- The last gear of a toy's drive turns the crankshaft at 39 rpm. Heights are from the wheel's underside.
- Driven by an 8-tooth pinion at 10 mm centres: module 0.5, 20 degrees, profile shift +0.3. The stage reduces 4 to 1.
- Sits on a 2 mm steel shaft with a flat 0.4 mm deep. The flat begins at a shoulder 2.6 mm below and runs up past the wheel.
- Below is an ABS bearing, bored 4.35 mm, with its face 0.15 mm down. A crank's hub comes up the same bore to 5.1 mm below.
- Above, a fixed post about 4 mm off the axis stands 1.55 mm up and limits end play.
- The shaft must be held upright in that bearing while the case is still open.
- Torque: 3.4 mN m running, 36 in a jab.
- A child presses it on by hand; 30,000 a year.

The open case gives support on one side only, so this gear has to steady the shaft by itself. Its hub is made a journal, 4.2 mm across and 4.95 mm long, that runs in the bearing's bore. It stops 0.15 mm short of the crank's hub.

The wheel has 32 teeth with a -0.3 shift and is 1.4 mm wide. Moulded acetal suits both the teeth and the journal, which turns dry in ABS.

The top 4 mm of the bore has a flat that matches the shaft's. It stops on the shoulder, so the gear finds its height without measuring. Below that the bore is round. Crush ribs, 0.2 mm tight, grip the shaft without cracking the hub.

The flat is the weakest spot, just ahead of the teeth at up to 47 MPa. A jab of 36 N mm on a flat 1.6 mm wide, with about 3.3 mm bearing, makes roughly 50 MPa at its edge, not far below acetal's yield.

The part in build123d (millimetres):

```python
"""Output gear."""

import math
from functools import cache
from build123d import *

DRAFT = 1
CORE_DRAFT = 0.6  # on the journal; the bore is straight
GRIP, RIB_RELIEF = 0.2, 0.06  # across a press fit, its crush ribs are this much tight and the rest this much free
RIB_ANGLE, RIB_FLANK = 60, 0.4
END_PLAY = 0.15
LEAD_IN = 0.3
JOURNAL_D = 4.2
MODULE = 0.5
WHEEL_TEETH = 32
SHIFT = 0.3
BACKLASH = 0.14  # comes off the wheel's teeth
WHEEL_TIP = 8.4
WHEEL_WIDTH = 1.4
OUTPUT_LEVEL = -0.9
OUTPUT_SEAT = 4
SHAFT_D = 2
SHAFT_FLAT = 0.4
CRANK_HUB = 6


def polar(centre, radius, angle):
    return centre[0] + radius * math.cos(math.radians(angle)), centre[1] + radius * math.sin(math.radians(angle))


OUTPUT_HUB_END = END_PLAY - CRANK_HUB


def level(z):
    return Plane.XY.offset(z)


def stud(places, d, start, end, taper=CORE_DRAFT, mode=Mode.ADD):
    """Round bosses or holes, d across at the height start and narrowing toward the height end."""
    height, upright = abs(end - start), (Align.CENTER, Align.CENTER, Align.MIN)
    with Locations(*(Location((*at, start), (0 if end > start else 180, 0, 0)) for at in places)):
        if taper:
            Cone(d / 2, d / 2 - height * math.tan(math.radians(taper)), height, align=upright, mode=mode)
        else:
            Cylinder(d / 2, height, align=upright, mode=mode)


def rib(edge, heading):
    """The section of a narrow crush rib: it yields at about 10 N a millimetre, long before the hub round it would crack."""
    return [edge, *(polar(edge, RIB_FLANK, heading + 180 + side * RIB_ANGLE / 2) for side in (-1, 1))]


def ribbed_socket(places, d, start, end, heading=0, flat=0, taper=0):
    """Twelve-sided holes for pins d across, which bear on three crush ribs. With a flat toward heading, a pin goes in one way round only."""
    depth = abs(end - start)
    mouth = d + RIB_RELIEF + 2 * depth * math.tan(math.radians(taper))
    with BuildPart(mode=Mode.PRIVATE) as core:
        slab([polar((0, 0), mouth / 2 / math.cos(math.radians(15)), angle) for angle in range(15, 360, 30)], 0, depth, taper)
        with BuildSketch():
            if flat:
                with Locations((d + RIB_RELIEF / 2 - flat, 0)):
                    Rectangle(d, d)
            for angle, back in ((0, flat), (120, 0), (240, 0)):
                Polygon(*rib(polar((0, 0), (d - GRIP) / 2 - back, angle), angle + 180), align=None)
        extrude(amount=depth, mode=Mode.SUBTRACT)
        stud([(0, 0)], mouth + LEAD_IN, 0, LEAD_IN + 0.1 + flat, 45)
    with Locations(*(Pos(*at, start) * Rot(0, 0, heading) * Rot(0 if end > start else 180, 0, 0) for at in places)):
        add(core.part, mode=Mode.SUBTRACT)


def outline(points, z=0, inset=0):
    """A polygon at the height z, facing up."""
    area = sum(a[0] * b[1] - a[1] * b[0] for a, b in zip(points, points[1:] + points[:1]))
    with BuildSketch(level(z)) as sketch:
        Polygon(*(points if area > 0 else points[::-1]), align=None)
        if inset:
            offset(amount=-inset, kind=Kind.INTERSECTION)
    return sketch.sketch


def slab(points, start, end, taper=DRAFT, inset=0, mode=Mode.ADD):
    """A polygon drawn up from the height start to the height end, with drafted sides."""
    with BuildPart() as plate:
        extrude(outline(points, start, inset), end - start)
        if taper:
            draft(plate.faces().sort_by(Axis.Z)[1:-1], level(start), taper)
    add(plate.part, mode=mode)


def teeth(count, shift, tip, z, backlash=0):
    """An involute gear's outline at the height z, with a tooth on +X."""
    pitch, pressure = MODULE * count / 2, math.radians(20)
    base, root = pitch * math.cos(pressure), pitch - MODULE * (1.3 - shift)
    thickness = MODULE * (math.pi / 2 + 2 * shift * math.tan(pressure)) - backlash

    def flank(r, side):
        roll = math.acos(min(base / r, 1))
        half = thickness / (2 * pitch) + math.tan(pressure) - pressure - math.tan(roll) + roll
        return polar((0, 0), r, side * math.degrees(half))

    with BuildSketch() as tooth:
        with BuildLine():
            for side in (-1, 1):
                ThreePointArc(*(flank(r, side) for r in (base, (base + tip) / 2, tip)))
            Line(flank(tip, -1), flank(tip, 1))
            Polyline(flank(base, -1), flank(root - 0.2, -1), flank(root - 0.2, 1), flank(base, 1))
        make_face()
    with BuildSketch(level(z)) as sketch:
        Circle(root)
        with PolarLocations(0, count):
            add(tooth.sketch)
    return sketch.sketch


@cache
def make_output_gear():
    """Its hub is a journal in the bearing below the wheel. The flat in its bore stops on the shaft's shoulder."""
    hub_end = OUTPUT_HUB_END - OUTPUT_LEVEL
    with BuildPart() as part:
        extrude(teeth(WHEEL_TEETH, -SHIFT, WHEEL_TIP, 0, BACKLASH), WHEEL_WIDTH)
        stud([(0, 0)], JOURNAL_D, 0, hub_end)
        chamfer(part.edges().group_by(Axis.Z)[0], 0.2)
        ribbed_socket([(0, 0)], SHAFT_D, WHEEL_WIDTH, WHEEL_WIDTH - OUTPUT_SEAT, flat=SHAFT_FLAT)
        ribbed_socket([(0, 0)], SHAFT_D, hub_end, WHEEL_WIDTH - OUTPUT_SEAT)
    return part.part


result = make_output_gear()
```
